This is the suspension arm of a model Mars rover, the one next to the body. It looks like a moving linkage but is fixed.

Datum: driven axle; y rearwards, z up.
- Two 2 mm steel shafts hold it, at (−43.7, 20) and (18, 29.7).
- The front wheel's 2 mm shaft turns at (−74, 0).
- The rear wheel's shaft, at (39, 0), must be free to move 0.3 mm down and 0.8 mm up.
- The 2.5 mm driven axle passes through at (0, 0) without touching; other plates carry it.
- Between body and driven wheel's collar there is 2.5 mm.
- In front it holds an upright end plate, 2 mm thick with a 4 mm mortise. The plate must clear the 30 mm front wheel and faces 21° above level.
- If the rover tips onto one front wheel, 0.6 N reaches this leg there.
- Two per rover, 60,000 a year; no glue.

With 2.5 mm between body and collar, a 2 mm plate is what fits. Plywood cut by laser gives the open, truss-like outline at no extra step: ten windows lighten it and make it read as a linkage.

Each hole has its own fit. The mount shafts sit in 1.98 mm holes with crush nibs, because they carry the leg. The front wheel's shaft runs in 2.2 mm. The driven axle gets 2.9 mm, so that a leg slightly out of place can't pinch it. The rear shaft has an upright slot, 3.1 by 2.3 mm, which gives the 1.1 mm of travel.

A bar joins the driven and rear axle eyes along the bottom. In front an arm 8.4 mm wide runs on past the wheel's shaft to 17.2 mm. That is 2.2 mm beyond the tread, and a 4 mm tab there takes the end plate.

CAD program (FreeCAD, mm):

```python
"""Inner leg. The sketch's x runs rearwards and its y up from the ground, so the driven axle, the brief's datum, is at (0, 15)."""

import math
import FreeCAD as App
import Part
from FreeCAD import Vector

T = 2  # basswood ply
NIB_WIDTH = 0.8
PLAY = 0.2  # running holes
LEAD_IN = 0.3  # on tabs, pins and bores
SHAFT = 2  # steel shafts
SEAT_GRIP, SEAT_NIBS, SEAT_BITE = 0.02, (0, 120, 240), 0.13  # a round seat is this much under size, and its nibs crush so deep


def step(point, angle, along, across=0):
    """The point that lies so far along a direction, and so far to its left."""
    c, s = math.cos(math.radians(angle)), math.sin(math.radians(angle))
    return point[0] + along * c - across * s, point[1] + along * s + across * c


AXLE_Z, WHEEL_YS = 15, (-74, 0, 39)
FRONT_AXLE, DRIVE_AXLE, REAR_AXLE = ((y, AXLE_Z) for y in WHEEL_YS)
MOUNTS = FRONT_MOUNT, REAR_MOUNT = (-43.7, 35), (18, 44.7)
REAR_FLOAT = (-0.3, 0.8)  # the rear wheels ride in slots, so that they don't lift the driven ones
LEG_OUTLINE = [(-77.3, 18.5), (-78, 14.5), (-75.8, 11.7), (-73, 11), (-45.5, 27.7), (-35, 31.6), (-10, 37.6), (5, 39.9), (16, 40.5), (27.5, 27.5), (36.3, 13.3), (42, 16.3), (34, 31.5), (24.5, 42.5), (20.5, 48.8), (16.5, 49.7), (-44, 41.3), (-47.7, 40.2)]
LEG_END_R = 3.3
LEG_WINDOWS = [
    [(-70.5, 19), (-65, 23.6), (-60.8, 22), (-68.8, 17)],
    [(-62.7, 25.2), (-53.3, 32.5), (-50.7, 28), (-58.3, 23.7)],
    [(-36.3, 39.8), (-25, 41.6), (-17.7, 39), (-34.5, 34.6)],
    [(-16.4, 42.8), (6.8, 46), (7, 43), (-11.5, 40.4)],
    [(20.5, 39), (22.8, 41), (31.5, 30.7), (36.7, 22), (34.7, 20.8), (28.9, 30)],
]
TIE_BAR_OUTLINE = [(0, 11.7), (39, 11.7), (36, 18), (30, 24.5), (28, 21), (0, 18.3)]
TIE_BAR_WINDOWS = [[(4.5, 13.6), (12, 13.6), (14.5, 17.4), (4.5, 16.6)], [(14.6, 13.6), (25.5, 13.6), (23.5, 18), (17, 17.6)], [(26, 17.6), (28, 14), (33, 14.4), (36.2, 19.6), (32.5, 18.6)]]
TOE_WALL, TOE_LENGTH, TOE_EDGES, TOE_TAB = (FRONT_AXLE, 159), 17.2, (-4.7, 3.7), (-3.3, 0.7)
TOE_WINDOWS = [[(-87.2, 21.4), (-84, 20.5), (-82.7, 17), (-86.7, 18.3)], [(-82.3, 19.8), (-79, 18.9), (-77.3, 15.2), (-80.8, 16.2)]]
AXLE = 2.5


def plate(edges):
    return Part.Face(Part.Wire(edges)).extrude(Vector(0, 0, T))


def outline(points, radius=0):
    corners = [Vector(x, y, 0) for x, y in points]
    if not radius:
        return plate(Part.makePolygon(corners + corners[:1]).Edges)
    arcs = []
    for i, corner in enumerate(corners):
        back = (corners[i - 1] - corner).normalize()
        ahead = (corners[(i + 1) % len(corners)] - corner).normalize()
        half = back.getAngle(ahead) / 2
        start = corner + back * (radius / math.tan(half))
        end = corner + ahead * (radius / math.tan(half))
        middle = corner + (back + ahead).normalize() * (radius / math.sin(half) - radius)
        arcs.append((start, middle, end))
    edges = []
    for i, (start, middle, end) in enumerate(arcs):
        edges.append(Part.Arc(start, middle, end).toShape())
        edges.append(Part.LineSegment(end, arcs[(i + 1) % len(arcs)][0]).toShape())
    return plate(edges)


def window(points, radius=0.4):
    return outline(points, radius)


def flipped(points):
    return [(-x, y) for x, y in reversed(points)]


def both_halves(points):
    return points + [p for p in flipped(points) if p[0]]


def strip(xs, ys):
    return Part.makeBox(abs(xs[1] - xs[0]), abs(ys[1] - ys[0]), T, Vector(min(xs), min(ys), 0))


def tenon(xs, ys):
    """A tab with its corners eased; it starts inside its plate."""
    return octagon(abs(xs[1] - xs[0]), abs(ys[1] - ys[0]), LEAD_IN, (sum(xs) / 2, sum(ys) / 2))


def disc(at, radius):
    return Part.makeCylinder(radius, T, Vector(at[0], at[1], 0))


def pin_seats(diameter, *places, nibs=SEAT_NIBS):
    """Round holes whose nibs crush on a pin, peg or shaft."""
    seats = []
    for at in places:
        hole = disc(at, (diameter - SEAT_GRIP) / 2)
        seats.append(hole.cut([disc(step(at, nib, diameter / 2 - SEAT_BITE + NIB_WIDTH / 2), NIB_WIDTH / 2) for nib in nibs]))
    return seats


def eight_corners(width, height, corner):
    x, y = width / 2, height / 2
    return both_halves([(x - corner, -y), (x, corner - y), (x, y - corner), (x - corner, y)])


def octagon(width, height, corner, at=(0, 0)):
    return outline([(at[0] + x, at[1] + y) for x, y in eight_corners(width, height, corner)])


def upright_slot(at, length, width):
    x, y = at
    r = width / 2
    c = length / 2 - r
    right_low, right_high = Vector(x + r, y - c, 0), Vector(x + r, y + c, 0)
    left_low, left_high = Vector(x - r, y - c, 0), Vector(x - r, y + c, 0)
    return plate([
        Part.LineSegment(right_low, right_high).toShape(),
        Part.Arc(right_high, Vector(x, y + length / 2, 0), left_high).toShape(),
        Part.LineSegment(left_high, left_low).toShape(),
        Part.Arc(left_low, Vector(x, y - length / 2, 0), right_low).toShape(),
    ])


def leg_frame():
    # the round end's seam is turned into the tie bar
    end = disc(REAR_AXLE, LEG_END_R).rotated(Vector(*REAR_AXLE, 0), Vector(0, 0, 1), 180)
    return [outline(LEG_OUTLINE, 2), end]


def leg_openings():
    openings = [window(points) for points in LEG_WINDOWS]
    openings += pin_seats(SHAFT, *MOUNTS)
    openings.append(disc(FRONT_AXLE, (SHAFT + PLAY) / 2))
    openings.append(upright_slot(step(REAR_AXLE, 90, sum(REAR_FLOAT) / 2), SHAFT + REAR_FLOAT[1] - REAR_FLOAT[0], SHAFT + 1.5 * PLAY))
    return openings


solids = leg_frame()
solids.append(outline(TIE_BAR_OUTLINE))
solids.append(disc(DRIVE_AXLE, LEG_END_R))
toe_place = App.Placement(Vector(*TOE_WALL[0], 0), App.Rotation(Vector(0, 0, 1), TOE_WALL[1]))
for shape in (strip((0, TOE_LENGTH), TOE_EDGES), tenon((TOE_LENGTH - 1, TOE_LENGTH + T), TOE_TAB)):
    solids.append(shape.transformed(toe_place.toMatrix()))
piece = solids[0].fuse(solids[1:]).removeSplitter()

openings = leg_openings()
for points in TIE_BAR_WINDOWS + TOE_WINDOWS:
    openings.append(window(points))
openings.append(disc(DRIVE_AXLE, (AXLE + 2 * PLAY) / 2))  # clear of the axle, which other plates carry

result = piece.cut(openings).removeSplitter()
Part.show(result)
```
